- Insulates the two bare legs of a thermocouple on the way from a furnace's sensor tube to its clamps.
- Each leg is 0.3 mm wire. They leave the sensor tube side by side, 1.1 mm between centres.
- Datum: the point where the legs bend at the sensor tube's lower end. From there they run straight for 77.9 mm, 2.9° off the furnace axis, to the point where they part toward the clamps. There they bend by up to 12.5°, and 1.3 mm farther on one leg turns off almost square to its clamp. At the datum the wire bends with a radius of about 1.1 mm.
- The insulator goes on from one end before the clamps are made up. Nothing else holds it, but the sensor tube, which is fixed and 2.4 mm in diameter, ends 0.05 mm from the datum and stops it there.
- Ultra-high vacuum, bake at 250 °C, hotter toward the furnace.
- 200 are needed each year.

Two bare wires 1.1 mm apart need one insulator that keeps them parallel: a twin-bore tube. Alumina insulates when hot and does not gas. The section is the same from end to end, so the tube is extruded, fired and cut to length.

The bores are 0.4 mm, 0.1 mm over the wire, so that 78 mm of it can be threaded by hand. Their centres are 1.1 mm apart, in line with the sensor tube, and 0.7 mm of ceramic separates them. With a 2 mm outside diameter the thinnest outer wall is 0.25 mm.

The tube is about 77.8 mm long, 0.05 mm short of the bend at each end. At the datum, a 2.9° bend of 1.1 mm radius takes up only about 0.03 mm. At the clamps' end, a 12.5° bend of the same radius takes up 0.12 mm and starts 0.07 mm inside the tube, but the wire strays only 0.002 mm there, well within the play in the bore. So the wire is not pinched at either edge. A 2.9° bend is too slight to stop the tube, but the sensor tube's end keeps it from sliding toward the furnace, and the leg that turns off to its clamp keeps it from sliding the other way.

The model, in build123d:

```python
"""Lip link tube. z runs toward the clamps from the end at the sensor tube, 0.05 mm past the datum."""

from build123d import *

PORT_R, PORT_ANGLE, SPLAY = 17, 60, 5.5
TC_PIN_D = 0.8
TC_PIN_Y = 2.3
LONG_EYE_Z = 14
WASHER_T = 0.3
JACKET_Z = 114
REAR_PLATE_T = 1
FLOOR_TOP_Z = 150
BASE_SHIELD_T, BASE_SHIELDS = 0.2, 4
SHIELD_SPACER_L = 2
BASE_TOP_Z = FLOOR_TOP_Z + BASE_SHIELDS * (SHIELD_SPACER_L + BASE_SHIELD_T)
BUSH_TOP_Z = BASE_TOP_Z + 1.2  # alumina ends here, short of the heaters
CRUCIBLE_BORE = 26
CRUCIBLE_WALL = 0.9
TC_WIRE_D = 0.3
TC_LEGS = 1.1
TC_BORE = 0.4
LIP_LINK_D = 2
TUBE_PLAY = 0.1
LIP_TC_R, LIP_TC_ANGLE = 16.8, 53
LIP_KNEE_Z = 92
LIP_KNEE_GAP = 0.05
JUNCTION_R, JUNCTION_GAP = 0.75, 0.5  # each junction stands this far off the crucible
LIP_TIP_Z = 272
LIP_TIP_ANGLE = 50
LIP_TIP_R = CRUCIBLE_BORE / 2 + CRUCIBLE_WALL + JUNCTION_GAP + JUNCTION_R
HOT_SLEEVE_L = 108
KEEPER_Z = JACKET_Z - REAR_PLATE_T
HOOK_Y = TC_PIN_D / 2 + WASHER_T + TC_WIRE_D / 2
UPPER_NECK, LOWER_NECK = [Rot(0, 0, a) * Pos(PORT_R, 0) * Rot(0, -SPLAY, 0) for a in (PORT_ANGLE, -PORT_ANGLE)]
TC_NECK = UPPER_NECK * Rot(0, 0, -PORT_ANGLE)


def polar(r, angle, z=0):
    return Rot(0, 0, angle) * Pos(r, 0, z)


def point(place, x=0, y=0, z=0):
    return (place * Pos(x, y, z)).position


LIP_TC = polar(LIP_TC_R, LIP_TC_ANGLE)


class Route:
    """A thermocouple's way: from its junction along the cell to a knee, then to the fork between its two clamps."""

    def __init__(self, tip, place, top_z, knee_z, gap, level):
        self.tip, self.level, self.knee = tip, level, point(place, z=knee_z)
        self.fork = point(TC_NECK, 0, level * TC_PIN_Y + HOOK_Y, LONG_EYE_Z + gap)
        link = self.fork - self.knee
        self.side = -place.y_axis.direction
        self.tube_l, self.link_l = top_z - knee_z - gap, link.length - 2 * gap
        self.groove_at = KEEPER_Z - TUBE_PLAY / 2 - knee_z - gap
        self.tube_place, self.link_place = [Plane(self.knee, self.side.cross(way), way).location * Pos(0, 0, gap)
                                            for way in (Vector(0, 0, 1), link)]


LIP_TIP = [point(polar(LIP_TIP_R, LIP_TIP_ANGLE, LIP_TIP_Z)), point(LIP_TC, z=BUSH_TOP_Z + HOT_SLEEVE_L + 0.3)]
LIP_ROUTE = Route(LIP_TIP, LIP_TC, BUSH_TOP_Z, LIP_KNEE_Z, LIP_KNEE_GAP, 1)
d = LIP_LINK_D
bore = TC_BORE
length = LIP_ROUTE.link_l
bores = 2
pitch = TC_LEGS

with BuildPart() as piece:
    with BuildSketch():
        Circle(d / 2)
        with GridLocations(0, pitch, 1, bores):
            Circle(bore / 2, mode=Mode.SUBTRACT)
    extrude(amount=length)

result = piece.part
```
